A vacuum cleaner locks its hose, handle, wand length and nozzle with one kind of lever, four per machine: 600,000 a year. Datum: the pivot's axis, X toward the button, Z outward.

- Pivot seats: slots 4.3 mm wide in two cheeks of the cover, from |Y| 4.2 to 6.3, round at the pivot and open toward the tube. The cover goes on over the lever.
- The outer tube's flat lies at Z −2.05, with a hole for the tooth at X −24: 6 mm across and leaning like the notch, or 7.6 mm and straight.
- The inner tube's flat lies at Z −5.05. Its notch there is 5.8 mm across and 2.7 mm deep, with a 118° drill point below that, and leans 14°, its foot toward the pivot.
- The handle has the same flat, but its notch is straight, 6.8 mm across and 2.2 mm deep. The hose's notch is a straight 6.8 mm hole through a 2.2 mm wall, whose face lies at Z −4.7. A pull on the handle loads the tooth toward the pivot, a pull on the hose away from it; shoulders take the push.
- A coil spring, 6 mm outside and 16 mm long as fitted, stands on the outer tube at X 18.
- The button comes out through an opening X 9.6 to 27.8, |Y| 5.9. The covers round it are between Z 9 and 13 high.

It must hold 60 N along X, both ways, and release under one thumb.

Acetal slides well in its seats and on the tube, and moulds in one piece with pin, tooth and button.

The tooth is 5 mm across and enters the notch by 2 mm. It leans 14° like the notch, because its contact lies 6 mm below the pivot and 24 mm away: atan(6/24) = 14°. The force then points at the pivot and can't lift the tooth. At 60 N the root bends with 60 × 4.1 mm, or 20 MPa.

The handle's straight notch bears with its rim on the leaning tooth, so that holds too. A straight one doesn't surely hold the hose: there the tooth passes the wall by only 0.1 mm, less than the play between hose and duct, so the edge of its tip can bear on the straight wall, 7 mm below the pivot. 60 × 7 = 420 N mm then lift it, and friction at 0.2 holds back only 60 × 0.2 × 21 = 250 N mm; the spring would have to add 170/18 = 9 N. So the duct's designer is asked to lean this 6.8 mm hole by 14° too, its foot toward the pivot. The tooth then bears on it with its side, and even at the tip the force passes the pivot by only 7 × cos 14° − 21 × sin 14° = 1.7 mm. That lifts with 60 × 1.7 = 100 N mm, which friction's 250 N mm holds back without the spring.

A keel under the bar stiffens it and rests on the outer tube, so the tooth stops short of the notch's floor: by 0.3 mm in the inner tube, where the floor leans and the tip's edge nearest the pivot comes closest to it, and by 0.2 mm in the handle.

The edge of the tooth's tip nearest the pivot, 21 mm away, leaves the notch last. To lift it by 2 mm, the button moves about 2 × 18/21 = 1.7 mm at 18 mm; at the hose, where the lift is 2.3 mm, it moves 2 mm. It stands to Z 16, 3 mm above the highest cover, so the thumb still finds it when it is pressed. It is hollow, and the spring stands inside it.

CAD program (CadQuery, mm):

```python
"""Rocker. Pressing the button lifts the tooth out of its notch."""

from math import radians, tan
import cadquery as cq

OUTER = (20.5, 19)
INNER = (17, 16)
TOOTH_ARM = 24
BUTTON_ARM = 18
ROCKER_Z = 21.05
TOOTH_D = 5
TOOTH_DEPTH = 2
TOOTH_LEAN = 14


def block(x0, x1, y0, y1, z0, z1):
    return cq.Workplane("XY").box(x1 - x0, y1 - y0, z1 - z0, centered=False).translate((x0, y0, z0))


def button_edge():
    """The button's section outside its corner centres: a drafted side with a round far edge."""
    slope = tan(radians(1.5))
    return (
        cq.Workplane("XZ")
        .moveTo(0, 1)
        .lineTo(3, 1)
        .lineTo(3 - 13 * slope, 14)
        .bezier([(3 - 15 * slope, 16), (1, 16)], includeCurrent=True)
        .lineTo(0, 16)
        .close()
    )


bar = (
    cq.Workplane("XZ")
    .polyline([(-TOOTH_ARM - 4.6, 1), (-TOOTH_ARM - 4.6, 1.8), (1 - TOOTH_ARM, 3.6), (BUTTON_ARM, 3.6), (BUTTON_ARM, 1)])
    .close()
    .extrude(4, both=True)
)
pivot = cq.Workplane("XZ").circle(4 / 2).extrude(6.2, both=True)
rocker = bar.union(pivot).union(block(-2, 2, -4, 4, 0, 1))
rocker = rocker.union(block(-TOOTH_ARM, -6, -2.2, 2.2, OUTER[1] - ROCKER_Z, 1))  # the keel stiffens the bar, and rests on the tube

# The tooth leans square to the line from the rocker's pivot, so that no load lifts the tooth.
tooth = (
    cq.Workplane("XY")
    .workplane(offset=-4)
    .circle(TOOTH_D / 2)
    .extrude(13)
    .rotate((0, 0, 0), (0, 1, 0), -TOOTH_LEAN)
    .translate((-TOOTH_ARM, 0, INNER[1] - ROCKER_Z))
    .intersect(block(-40, 0, -4, 4, INNER[1] - TOOTH_DEPTH - ROCKER_Z, 1.5))
)
rocker = rocker.union(tooth)

# The button: a core with a straight side and a round corner on each of its four sides
button = block(-5, 5, -2.5, 2.5, 1, 16)
for k, (x, y, length) in enumerate([(5, 2.5, 5), (-5, 2.5, 10), (-5, -2.5, 5), (5, -2.5, 10)]):
    side = button_edge().extrude(length)
    corner = button_edge().revolve(90, (0, 0, 0), (0, 1, 0))
    button = button.union(side.union(corner).rotate((0, 0, 0), (0, 0, 1), 90 * k).translate((x, y, 0)))

pocket = (
    cq.Workplane("XY", origin=(BUTTON_ARM, 0, 1))
    .placeSketch(cq.Sketch().rect(11.6, 7).vertices().fillet(2))
    .extrude(13, taper=1)
)

result = rocker.union(button.translate((BUTTON_ARM, 0, 0))).cut(pocket)
```
